Design the piece that closes an aircraft's nose and carries its motor.

Datum: the propeller axis and the front edge of the nose shell, which is 44 mm across there. From 4 to 13.3 mm behind that edge, a nylon ring inside has a bore of 41.05 mm. It has holes for four radial M2 screws, 9.5 mm behind the edge, at 30, 150, 240 and 300 degrees from the left, with up at 90. At the bottom a tongue of the ring, 10.4 mm wide, stands in the bore from 7 mm behind the edge rearward, 18.4 to 19.4 mm from the axis; it keeps the motor's leads off the turning bell.

The motor sits behind, shaft forward: 35 mm across, M3 threads 5 deep on a 19 x 25 cross, shaft 5 mm, and four 5 mm air holes on a radius of 13.5 between the threads. Its three leads, 2.8 mm thick, leave side by side at the bottom.

Loads are 20 N of thrust, 0.5 N m of torque and about 80 N across the axis in a landing. The motor runs hot at launch and needs air. Quantity: 200 a year.

The loads are modest. Heat and true running decide the material: aluminium draws warmth out of the motor's face and doesn't creep under its screws. Nearly every surface is round about the axis, so it is turned from 6061-T6, then drilled, tapped and notched.

A cap 44 mm across continues the shell's outline, with its front edge bevelled. Behind it a spigot of 40.9 mm, 13 mm long, slides into the ring with room for glue. The cap seats on the shell's edge. Thrust pulls the other way, so the four M2 screws back up the bond. Their threads lie in a wall of (40.9 - 37.4) / 2 = 1.75 mm.

The 37.4 mm bore leaves 1.2 mm round the motor. The web is 2.5 mm thick, so M3 x 6 screws reach 3.5 mm into the motor. It has a 9 mm centre hole for the shaft and four 5 mm holes in line with the motor's own. An 11 mm notch in the spigot, open to the rear, lets the leads out and clears the ring's tongue by 0.3 mm on each side.

CAD program (CadQuery, mm):

```python
"""Firewall. Its spigot is bonded and screwed in the nose ring, and notched below for the motor's leads.

About the propeller axis: z runs forward from the cap's outer face, 3 mm ahead of the shell's edge, x points left and y up.
NOSE_X, FACE_X and RING_SCREW_X are places along the aircraft, with the shell's edge at 149.
"""

import cadquery as cq

NOSE_X, NOSE_R = 149, 22
FACE_X, FIREWALL_WEB, SPIGOT_D, SPIGOT_L, SPIGOT_BORE = 152, 2.5, 40.9, 13, 37.4
RING_SCREW_X = 139.5
RING_SCREWS = (30, 150, 240, 300)
LEAD_NOTCH = 11
MOTOR_HOLES = [(9.5, 0), (-9.5, 0), (0, 12.5), (0, -12.5)]
AIR_HOLE_D, AIR_HOLE_R = 5, 13.5


def turned(profile):
    """Solid of revolution about z through (diameter, z)."""
    return cq.Workplane("XZ").polyline([(d / 2, z) for d, z in profile]).close().revolve(360, (0, 0, 0), (0, 1, 0))


def firewall_profile():
    """(diameter, z) from the outer face."""
    cap = FACE_X - NOSE_X
    return [(9, 0), (2 * NOSE_R - 4, 0), (2 * NOSE_R, -cap + 0.5), (2 * NOSE_R, -cap), (SPIGOT_D, -cap), (SPIGOT_D, -cap - SPIGOT_L + 0.4),
            (SPIGOT_D - 0.8, -cap - SPIGOT_L),
            (SPIGOT_BORE, -cap - SPIGOT_L), (SPIGOT_BORE, -FIREWALL_WEB), (9, -FIREWALL_WEB)]


wall = (
    turned(firewall_profile())
    .copyWorkplane(cq.Workplane("XY"))
    .pushPoints(MOTOR_HOLES)
    .hole(2 * 1.7, FIREWALL_WEB + 1)
    .copyWorkplane(cq.Workplane("XY"))
    .polarArray(AIR_HOLE_R, 45, 360, 4)
    .hole(AIR_HOLE_D, FIREWALL_WEB + 1)
)

notch = (
    cq.Workplane("XY", origin=(0, -NOSE_R / 2, NOSE_X - FACE_X - 0.5))
    .rect(LEAD_NOTCH, NOSE_R)
    .extrude(-SPIGOT_L)
)
wall = wall.cut(notch)

screw = cq.Workplane("YZ", origin=(0, 0, RING_SCREW_X - FACE_X)).circle(1).extrude(NOSE_R)
for angle in RING_SCREWS:
    wall = wall.cut(screw.rotate((0, 0, 0), (0, 0, 1), angle))

result = wall
```
